Please lay out the outline and drilling of the control board for a toy quadcopter; components and tracks follow later. The datum is the seam of the body shells, z = 0, with the origin midway between the rotors and the nose to +y.

The board drops from above into a recess 22.8 × 28.8 mm, centred on (0, 1.5), with 1.9 mm corners. Two posts for 1.4 mm screws stand at (0, 13) and (0, -10), their tops at z = -0.8. Two 3 mm lamps with 0.5 mm square legs, 2.54 apart, sit at (±8.4, 13.2), and their bases must be at z = 0.

From each of the four arms come a motor's pair of leads, 0.6 mm over the insulation, and a lamp's pair, 0.4 mm. They're soldered from above once the board is in. The battery's pair, 1.3 mm each, arrives from the tail on the left, underneath. There is also one antenna wire. Quantity: 200,000 a year.

The posts and lamps set the thickness: from -0.8 to 0 is 0.8 mm, a stock FR4 sheet. I make the board 22 × 28 mm with 1.5 mm corners, which leaves 0.4 mm all round in the recess. It is etched, drilled and routed to outline.

The sixteen arm leads go along the two long edges, 1.6 mm in, close to where they arrive. Each corner has the same row: the motor's pair at y = ±9.2 and ±7.2, the lamp's at ±5.3 and ±3.5. An assembler learns one pattern and mirrors it. Their 0.6 mm plated holes anchor the lands against a pull on the lead.

The battery's pair gets 1.1 mm holes at the rear left, beside the rear screw. The antenna has its own hole on the right edge, away from the battery leads. Screw holes are 1.6 mm for the 1.4 mm screws. The lamp legs measure 0.71 mm across corners and get 0.9 mm holes.

The part in CadQuery (millimetres):

```python
"""Control board. Here z = 0 is its underside, which sits 0.8 below the seam; x and y are the brief's."""

import cadquery as cq

CORNERS = {"front left": (-1, 1), "front right": (1, 1), "rear right": (1, -1), "rear left": (-1, -1)}
EYE_LAMP = (8.4, 13.2)
CLEAR_D = 1.6
BOARD_W, BOARD_L, BOARD_T, BOARD_Y, BOARD_R = 22, 28, 0.8, 1.5, 1.5
BOARD_SCREWS = [(0, 13), (0, -10)]
EDGE_X, MOTOR_PADS, LAMP_PADS = 9.4, (9.2, 7.2), (3.5, 5.3)  # plus and minus, mirrored to each corner
POWER_PADS, ANTENNA_PAD = [(-3.7, -10.8), (-6.3, -10.8)], (9.7, -0.4)
WIRE_HOLE, POWER_HOLE, LEG_HOLE, LEG_PITCH = 0.6, 1.1, 0.9, 2.54


def edge_pads(corner, pair):
    return [(corner[0] * EDGE_X, corner[1] * y) for y in pair]


wire_pads = [ANTENNA_PAD] + [p for corner in CORNERS.values() for p in edge_pads(corner, MOTOR_PADS + LAMP_PADS)]
lamp_legs = [(side * EYE_LAMP[0] + leg * LEG_PITCH / 2, EYE_LAMP[1]) for side in (-1, 1) for leg in (-1, 1)]

result = (
    cq.Workplane("XY", origin=(0, BOARD_Y, 0))
    .box(BOARD_W, BOARD_L, BOARD_T, centered=(True, True, False))
    .edges("|Z")
    .fillet(BOARD_R)
    .faces(">Z")
    .workplane(origin=(0, 0, BOARD_T))
    .pushPoints(BOARD_SCREWS)
    .hole(CLEAR_D)
    .pushPoints(POWER_PADS)
    .hole(POWER_HOLE)
    .pushPoints(wire_pads)
    .hole(WIRE_HOLE)
    .pushPoints(lamp_legs)
    .hole(LEG_HOLE)
)
```
